In a drill changer, the spindle sets its drill upright in this part and a gripper collects it from there. It stands alone on the table's ledge, which is the datum for heights.

- Drill: 38.1 mm long, cutting end up to 6.35 mm across. A ring 7.6 mm across sits 15 mm above the tip and locates it. The ring's underside must rest 38 mm above the ledge, as in the drill store.
- The spindle's hold-down foot comes down around the part to 21 mm above the ledge. Only an 11 mm hole in the foot is open to it.
- Ledge: a 14 mm bore 5 mm deep, with an M8 thread below it to a depth of 18 mm.
- Free radius near the ledge: 30 mm.
- The gripper's cylinder can press down with 250 N.
- The axis must not depend on the thread.
- Make 240 a year, rust-free without paint.

Everything but a hexagon is round about one axis, so it is turned from 303 stainless bar in one piece, the hexagon is milled, and the whole is passivated.

The foot decides the outside. The neck is 10 mm across, leaving 0.5 mm all round in the 11 mm hole, and starts 17 mm above the ledge, 4 mm below the foot's lowest point. Under it a cone widens to a 22 mm base that seats on the ledge.

The top is 41 mm up, with a seat 7.8 mm wide and 3 mm deep, so the ring rests at 38 mm. Below it a 6.6 mm bore passes the largest drill and ends 3 mm under the tip. The thinnest full wall is 1.1 mm. At 250 N the ring presses its seat with 250 / 11 = 23 N/mm², which steel takes easily.

A 13.98 mm pilot, 4 mm long, centres it in the ledge. The M8 stud below only pulls it down; a 6.2 mm undercut lets the base seat fully. With a round base no tool could tighten it, as the hollow neck is no place to grip. So the 22 mm base has a milled hexagon, 19 mm across flats and 21.9 mm across corners. It starts 3 mm above the ledge, over a round collar that keeps the seat whole and the socket off the datum. A deep socket with 38 mm of room inside passes over the neck and turns it within the 30 mm free radius, where a spanner's handle has no room to swing.

The part in FreeCAD (millimetres):

```python
"""Transfer holder."""

import math

import FreeCAD as App
import Part
from FreeCAD import Vector

EZ = Vector(0, 0, 1)
LEAD_IN = 0.5
SLIP = 0.02
TRAY_T = 22
CASSETTE_T = 29
CASSETTE_SINK = 10
BIT_SINK = 15
RING_SEAT = 7.8
RING_SINK = 3
BIT_BORE = 6.6
TRANSFER_H, NECK_D, NECK_L = TRAY_T - CASSETTE_SINK + CASSETTE_T, 10, 24  # the neck passes through the foot
PILOT_D, PILOT_L, TRANSFER_STUD = 14, 4, 16  # the pilot centres the holder, and the stud pulls it down
HEX_FLATS, COLLAR = 19, 3  # a deep socket turns the hexagon, and the round collar under it keeps the seat whole


def drilled(shape, points, out, d, depth):
    """Holes whose mouths lie at the points and look toward out."""
    return shape.cut([Part.makeCylinder(d / 2, depth, p, -out) for p in points])


def seat(shape, points, out, d, depth, lead_in=LEAD_IN):
    """Fitting bores, each with a lead-in chamfer."""
    shape = drilled(shape, points, out, d, depth)
    return shape.cut([Part.makeCone(d / 2 + lead_in, d / 2, lead_in, p, -out) for p in points])


def outline(points):
    """A closed polygon."""
    return Part.Face(Part.makePolygon(points + points[:1]))


def turned(points):
    profile = outline([Vector(x, 0, z) for x, z in points])
    return profile.revolve(Vector(0, 0, 0), EZ, 360)


top, neck, pilot, relief = TRANSFER_H, TRANSFER_H - NECK_L, (PILOT_D - SLIP) / 2, -PILOT_L - 3
holder = turned([(0, -TRANSFER_STUD), (3.2, -TRANSFER_STUD), (4, 0.8 - TRANSFER_STUD), (4, relief), (3.1, relief), (3.1, -PILOT_L), (pilot, -PILOT_L), (pilot, 0),
                 (11, 0), (11, neck - 6), (NECK_D / 2, neck), (NECK_D / 2, top), (0, top)])

corner = HEX_FLATS / 2 / math.cos(math.pi / 6)
hexagon = outline([Vector(corner * math.cos(k * math.pi / 3), corner * math.sin(k * math.pi / 3), COLLAR) for k in range(6)])
around = Part.makeCylinder(12, neck - COLLAR, EZ * COLLAR).cut(hexagon.extrude(EZ * (neck - COLLAR)))
holder = holder.cut(around)  # up through the cone, so that the socket can pass

holder = seat(holder, [EZ * top], EZ, RING_SEAT, RING_SINK)
holder = drilled(holder, [EZ * top], EZ, BIT_BORE, RING_SINK + BIT_SINK + 3)

result = holder
Part.show(result)
```
